- When a 1000 kg lift table is down, its deck rests on four posts. This one stands at a corner by the hinges; 1000 are needed a year.
- Datum: the table's middle, on the floor. The post's centre is at x = 594, y = 288, mirrored on the other side.
- Foot: on a rail flange whose top is at z = 6. The rail's upright lip has its inner face at y = 314, and an 8 mm inside radius joins it to the flange.
- Top: an 8 mm cap, with its upper face at z = 301. An M10 transport eyebolt screws through the cap and needs space below it.
- Room along x: at the post's height the scissor arms' ends reach x = 573, and the end bar begins at x = 619.
- Load: take the whole payload, 9.81 kN, on one post.
- Dry, indoors.

Between the flange at 6 mm and the cap's underside at 293 mm the post must be 287 mm high. I saw it from 50 x 30 x 2.5 mm S235 tube. The hollow section leaves room for the eyebolt's shank under the cap, and the 30 mm side fits between the arms' ends and the end bar.

The 50 mm side runs across the table, which puts the outer face at y = 313, only 1 mm from the rail's lip. There a square foot would stand on the rail's inside bend instead of on the flange. So I mill a 6 x 6 mm bevel off the foot's outer edge, and the rest sits flat within 0.1 mm.

That cut leaves about 274 mm² at the foot, the weakest section. With the whole payload on one post the average stress is 9810 / 274 = 36 N/mm², which is low for S235. The post is welded to the rail and to its cap.

The part in build123d (millimetres):

```python
"""Corner post. The origin is the middle of its foot, which stands at (594, 288, 6) on the table; +y points to the rail's lip."""

from build123d import *

CLOSED_H = 305
BASE_T = 6
POST_L, POST_W, POST_WALL, POST_R = 30, 50, 2.5, 5
POST_CAP_T = 8
POST_RELIEF = 6
DECK_T = 4
POST_H = CLOSED_H - DECK_T - POST_CAP_T - BASE_T


def box_tube(width, height, wall, radius, length):
    """A rectangular tube that stands on z = 0."""
    with BuildPart() as part:
        with BuildSketch():
            RectangleRounded(width, height, radius)
            RectangleRounded(width - 2 * wall, height - 2 * wall, radius - wall, mode=Mode.SUBTRACT)
        extrude(amount=length)
    return part.part


def make_end_post():
    return box_tube(POST_L, POST_W, POST_WALL, POST_R, POST_H)


with BuildPart() as post:
    add(make_end_post())
    with BuildSketch(Plane.YZ):  # clears the side rail's bend
        Polygon((POST_W / 2 - POST_RELIEF, 0), (POST_W / 2, 0), (POST_W / 2, POST_RELIEF), align=None)
    extrude(amount=POST_L, both=True, mode=Mode.SUBTRACT)

result = post.part
```
